A quadcopter's leg is a 3 mm carbon rod held under the arm by two clamping halves. Design the half on the +y side. Datum: the rod's axis, with z = 0 at the underside of the motor pad.

The arm has a fin in the plane y = 0, 4.4 mm thick at the top and thinning by 1 degree a side. It starts at x = 7, reaches x = 39 at the top and x = 23 at its toe, and is 48 deep. Its M2 holes are at (x, z) = (23.5, -14), (13, -15) and (13, -37.5). The rod's top is at z = -40. The opposite half has pilot holes for 2.2 x 10 screws at x = ±5.5, z = -58.5 and -64.5, and its outer face is at y = -5.5.

Two motor screws, with heads 5.5 across and 3 high, sit at (x, y) = (29.2, 5.7) and (16.8, 6.7). A 2.5 mm key must reach them from below with the leg fitted. A landing pushes about 50 N up the rod. Eight a year.

The half must grip a tapered fin and a thin rod, and still let a key past. I print it in PETG on its flat outer face, so the layers run along the leg and bending doesn't pull them apart.

The post is half of an 11 mm square, 68 long. The rod lies in it for 28 mm and ends under solid plastic, which backs up the clamp at a hard landing. Each half stops 0.4 mm short of the middle plane, so the screws close on the rod before the halves meet.

A cheek reaches out over the three fin bolts, with a seat cut to the fin's own taper. It starts 7 mm below the pad, clear of the screw heads, and two grooves of 3.6 mm diameter let the key through. Windows lighten it.

At the foot the jaw widens to 18 mm for four screws. Their heads sit 0.8 mm deep, so a 10 mm screw ends just inside the 11 mm pair.

CAD program (build123d, mm):

```python
"""Leg half left."""

import math
from build123d import *

MOTOR_R = 225
ROOT_Z = 160  # top of the arm roots above the floor
CLEAR = {2: 2.4, 2.2: 2.6, 2.5: 2.9, 3: 3.4, 6.35: 6.8}  # clearance holes
PAD_UNDER = 0
MOTOR_HOLES = [(r * math.cos(math.radians(a)), r * math.sin(math.radians(a))) for r, a in ((8, 45), (9.5, 135), (8, 225), (9.5, 315))]  # 16 x 19 motor cross, M3
LEG_R = 201.5
FIN_T = 4.4
FIN_H = 48
FIN_X0 = 7
FIN_X1 = 39
FIN_TAPER = math.tan(math.radians(1))
LEG_TOP = ROOT_Z + PAD_UNDER
LEG_W, LEG_H, LEG_CHAMFER, LEG_SPLIT = 11, 68, 2, 0.8
JAW_W, JAW_H, JAW_RECESS = 18, 13, (4.6, 0.8)
CHEEK = ((0, -7), (30, -7), (18.5, -49), (0, -49))
CHEEK_WINDOWS = (((16.5, -20), (24, -20), (20.5, -29)), ((7, -23), (9.5, -23), (14, -34), (7, -34)), ((7, -41), (13, -41), (13, -46), (7, -46)), ((7, -10), (9.5, -10), (9.5, -19), (7, -19)))
FIN_BOLTS = ((23.5, -14), (13, -15), (13, -37.5))  # beside the lines of the motor's screws
KEY_WAY_D = 3.6  # a 2.5 mm key passes the cheeks to the motor's screws
JAW_SCREWS = [(x, z) for x in (-5.5, 5.5) for z in (-58.5, -64.5)]
LEG_ROD_D, LEG_ROD_L, LEG_ROD_Z = 3, 110, 10
UP, DOWN = (Align.CENTER, Align.CENTER, Align.MIN), (Align.CENTER, Align.CENTER, Align.MAX)


def outline(points):
    """A closed polygon, as a face that looks up."""
    area = sum(a[0] * b[1] - b[0] * a[1] for a, b in zip(points, [*points[1:], points[0]]))
    return Face(Wire.make_polygon([(x, y, 0) for x, y in (points if area > 0 else points[::-1])]))


def fin_section(top):
    """The fin across its thickness: it tapers to its toe."""
    toe = FIN_T / 2 - (FIN_H + 2) * FIN_TAPER
    return outline([(-FIN_T / 2, top), (FIN_T / 2, top), (toe, top - FIN_H - 2), (-toe, top - FIN_H - 2)])


def leg_half(jaw_hole, hand):
    """A half on the +y side of the fin; hand is the side whose motor screws it leaves free."""
    with BuildPart() as half:
        with BuildSketch() as post:
            Rectangle(LEG_W, LEG_W)
            chamfer(post.vertices(), LEG_CHAMFER)
        extrude(amount=-LEG_H)
        with BuildSketch(Plane.XZ) as side:
            add(outline(CHEEK))
            fillet([v for v in side.vertices() if v.X > 0], 3)
            with Locations((0, JAW_H / 2 - LEG_H)):
                RectangleRounded(JAW_W, JAW_H, 2)
            for window in CHEEK_WINDOWS:
                add(outline(window), mode=Mode.SUBTRACT)
            with Locations(*FIN_BOLTS):
                Circle(CLEAR[2] / 2, mode=Mode.SUBTRACT)
        extrude(amount=LEG_W / 2, both=True)
        with BuildSketch(Plane.XZ):
            with Locations(JAW_SCREWS):
                Circle(jaw_hole / 2)
        extrude(amount=LEG_W, both=True, mode=Mode.SUBTRACT)
        with BuildSketch(Plane.YZ.offset(FIN_X0 - 0.5)):  # seat for the fin
            add(fin_section(0))
        extrude(amount=FIN_X1, mode=Mode.SUBTRACT)
        with Locations([(MOTOR_R - LEG_R + x, abs(y)) for x, y in MOTOR_HOLES if y * hand > 0]):
            Cylinder(KEY_WAY_D / 2, LEG_H, align=DOWN, mode=Mode.SUBTRACT)
        with Locations((0, 0, LEG_ROD_Z - LEG_TOP)):
            Cylinder(LEG_ROD_D / 2, LEG_ROD_L, align=UP, mode=Mode.SUBTRACT)
        split(bisect_by=Plane.XZ.offset(-LEG_SPLIT / 2), keep=Keep.BOTTOM)
    return half.part


plain = leg_half(CLEAR[2.2], 1)
with BuildPart() as half:
    add(plain)
    with BuildSketch(Plane.XZ.offset(-LEG_W / 2)):  # the heads sit in recesses, so that the screws end flush
        with Locations(JAW_SCREWS):
            Circle(JAW_RECESS[0] / 2)
    extrude(amount=JAW_RECESS[1], mode=Mode.SUBTRACT)

result = half.part
```
